Design the lid under the electronics bay of a small aircraft that lands on its belly. The electronics are mounted on it and come out with it. The datum is the lid's middle, on its outer face.
- The pocket in the belly is 66.6 x 96.6 mm with 5.3 mm corners. The outer face lies 2 mm above the ground.
- Four pilot holes for 2.2 mm tapping screws are at 28.5 mm across and 40 mm along, each way.
- A board stack with M3 holes on a 30.5 mm square is centred 18 mm forward, its underside 6 mm up.
- Three speed controllers, 14 x 26 mm, lie side by side 24 mm to the rear.
- The power board sheds 4.6 W through a soft pad of 30 x 12 mm; the speed controllers add theirs.
- No grass or grit may get in.
- 3,000 a year.

Heat settles the material. Through 1 mm of plastic at 0.2 W/mK, 4.6 W under the pad would cost 64 K. Through 1 mm of aluminium it costs about 0.1 K, and the sheet spreads the heat over its 66 x 96 mm face. It can therefore stay shut, without vents.

I laser-cut it from 5052-H32, then deburr and anodise it. It is flat, so it needs no bending or mould. The 5 mm corners leave 0.3 mm all round in the pocket.

Four 2.4 mm holes pass the tapping screws. Their heads must be under 2 mm high to clear the ground. Four 4.2 mm holes on the 30.5 mm square take self-clinching M3 standoffs, 6 mm long from the outer face, so no screw heads stand out under the stack. The speed controllers lie on the plain sheet behind it.

CAD program (CadQuery, mm):

```python
"""Belly lid. It is shut under the boards, and carries the heat of the speed controllers and the power board outside."""

import cadquery as cq

LID_SIZE = (66, 96, 1)
LID_SCREWS = (57, 80)
STACK_Y = 18
STACK_HOLES = 30.5
STANDOFF_HOLE = 4.2
TAPPING_CLEAR = 2.4

result = (
    cq.Workplane("XY")
    .box(*LID_SIZE, centered=(True, True, False))
    .edges("|Z")
    .fillet(5)
    .faces(">Z")
    .workplane(origin=(0, 0, 0))
    .rarray(*LID_SCREWS, 2, 2)
    .hole(TAPPING_CLEAR)
    .faces(">Z")
    .workplane(origin=(0, STACK_Y, 0))
    .rarray(STACK_HOLES, STACK_HOLES, 2, 2)
    .hole(STANDOFF_HOLE)
)
```
